On top of a drone's plastic tank, a 4.2 kg battery needs a firm, light base. Datum: the battery's centre; nose toward -y.

- The battery is 130 mm wide and 160 mm long and rests on a 2 mm mat.
- The tank's flat top has M5 threads at (±45, ±63). Their places scatter by 2 mm from tank to tank. The countersunk screws sit in loose washers, 14 mm across and 3 mm high, and nothing may stand up under the battery.
- Two straps, 20 x 2 mm, go round battery and tray at y = ±33, through channels in the tank.
- A stop bar before and behind the battery, at y = ±84.5, takes M4 countersunk screws from below at x = ±28.
- Load: landings at 3 g, so 124 N down, and sway in flight.
- Pesticide mist and rinse water.
- 300 a year.

Flush washers set the thickness. They are 3 mm high, so the tray is 4 mm: a 3 mm recess and 1 mm of floor for them to clamp. It is milled from 6061-T6 plate, with no tooling to pay for at 300 a year, then tumbled and anodised.

The recesses are 17 mm across and the holes 7.5 mm, so washer and screw can follow the tank's scatter. The stop screws are countersunk from below, so the tray lies flat on the tank.

Under the battery I cut an opening of 106 x 100 mm. That saves 106 x 100 x 4 mm, about 0.11 kg, and still leaves 30 mm of support at each end. Slots at x = ±66 lead the straps down close to the battery's sides.

The tray is 148 x 186 mm and ends 93 mm from the battery's centre, ahead as behind. That is 4.5 mm past the stop bars, and nothing rests on it beyond them. A tray of 248 mm, run on ahead of the battery and pocketed 3 mm deep between crossed 2 mm ribs, is still about 0.04 kg heavier, and its 12 pockets are closed cups that hold about 20 ml of pesticide and rinse water beside the battery.

The model, in CadQuery:

```python
"""Battery tray. It ends just past the stop bars, as nothing rests on it beyond them.

The battery's centre is at y = 45 here, and the tray's underside at z = 0.
"""

import cadquery as cq

CLEAR = {3: 3.4, 4: 4.5, 5: 5.5}  # clearance holes, ISO 273 medium
WIDE_HOLE, TRAY_WASHER, TRAY_WASHER_ROOM = 7.5, (14, 5.3, 3), 17  # wide holes under the washers, as the tank's shrinkage scatters by 2 mm
TRAY, TRAY_SCREWS = (148, 186, 4), (45, (-18, 108))
TRAY_OPENING = (106, 100, 12)  # under the battery: width, length, corner
STRAP_YS = (12, 78)
STRAP_W = 20
BATTERY = (130, 160, 95)
BATTERY_Y = 45
BATTERY_STOP, STOP_SCREW, STOP_PLAY = (80, 8, 8), 28, 0.5  # a bar before and behind the pack
TRAY_HOLES = [(x, y) for y in TRAY_SCREWS[1] for x in (TRAY_SCREWS[0], -TRAY_SCREWS[0])]
STOP_YS = [BATTERY_Y + side * ((BATTERY[1] + BATTERY_STOP[1]) / 2 + STOP_PLAY) for side in (-1, 1)]
STOP_HOLES = [(x, y) for y in STOP_YS for x in (STOP_SCREW, -STOP_SCREW)]

opening = (
    cq.Workplane("XY", origin=(0, BATTERY_Y, 0))
    .rect(*TRAY_OPENING[:2])
    .extrude(TRAY[2])
    .edges("|Z")
    .fillet(TRAY_OPENING[2])
)

tray = (
    cq.Workplane("XY", origin=(0, BATTERY_Y, 0))
    .rect(*TRAY[:2])
    .extrude(TRAY[2])
    .edges("|Z")
    .fillet(3)
    .cut(opening)
    .faces(">Z")
    .workplane(origin=(0, 0, 0))
    .pushPoints([(side * (BATTERY[0] / 2 + 1), y) for y in STRAP_YS for side in (1, -1)])
    .slot2D(STRAP_W + 1 + 4, 4, 90)
    .cutThruAll()
    .faces(">Z")
    .workplane(origin=(0, 0, 0))
    .pushPoints(TRAY_HOLES)
    .cboreHole(WIDE_HOLE, TRAY_WASHER_ROOM, TRAY_WASHER[2])
    .faces("<Z")
    .workplane(origin=(0, 0, 0))
    .pushPoints([(x, -y) for x, y in STOP_HOLES])  # y points the other way, seen from below
    .cskHole(CLEAR[4], 2 * 4.48, 90)
)

result = tray
```
